Power cables cross the open well of a battery vehicle from one side to the other and must not lie on its floor, where water and grit collect. Design the support that they are tied to.

The floor is a 3 mm mild steel plate; take its upper face as z = 0 and the vehicle's middle as x = 0. The cables run along y. Two are 15 mm thick and two 10 mm, side by side from x = -32 to x = 28, with thinner leads above them. The thick ones come through the side walls with their undersides at z = 27.5. Supports stand at y = -470, 0 and 470, so each carries only a few kilograms. Cable ties must pass round the support and the bundle, and no edge may cut them.

The floor is painted after all its attachments are on. 120 a year.

A folded strip does this without any screw through the floor. I cut it by laser from 3 mm mild steel S235, like the floor, and fold it four times into a hat shape.

- Its top is at z = 27, just under the thick cables, so they run level from wall to wall.
- The top is 90 long, which takes the 60 mm wide bundle with room for the ties at both sides.
- Under it stays an opening 24 high and 84 wide, through which the ties are threaded and water drains.
- The two feet reach 20 outward, where they are easy to weld to the floor.
- The strip is 20 wide, enough for a tie to lie flat.

All bends have an inside radius of 3. The piece is small, so it is tumbled to take the sharp edges off before the cables are tied to it.

The part in CadQuery (millimetres):

```python
"""Cable bridge. Its two feet are welded to the floor plate."""

import cadquery as cq

BRIDGE_L = 90
BRIDGE_H = 27
BRIDGE_T = 3
BRIDGE_FOOT = 20


def bends(*spots):
    """Picks the bend edges at the given (x, z) spots, on both sides of the bridge."""
    return lambda e: (round(abs(e.Center().x), 3), round(e.Center().z, 3)) in spots


# right half of the section: upper face and lower face of the sheet
half = [(BRIDGE_L / 2 + BRIDGE_FOOT, BRIDGE_T), (BRIDGE_L / 2, BRIDGE_T), (BRIDGE_L / 2, BRIDGE_H)]
back = [
    (BRIDGE_L / 2 + BRIDGE_FOOT, 0),
    (BRIDGE_L / 2 - BRIDGE_T, 0),
    (BRIDGE_L / 2 - BRIDGE_T, BRIDGE_H - BRIDGE_T),
]

bridge = (
    cq.Workplane("XZ")
    .polyline(half + [(-x, z) for x, z in half[::-1]] + [(-x, z) for x, z in back] + back[::-1])
    .close()
    .extrude(10, both=True)
)
bridge = bridge.edges("|Y").filter(bends(half[1], back[2])).fillet(BRIDGE_T)
bridge = bridge.edges("|Y").filter(bends(back[1], half[2])).fillet(2 * BRIDGE_T)

result = bridge
```
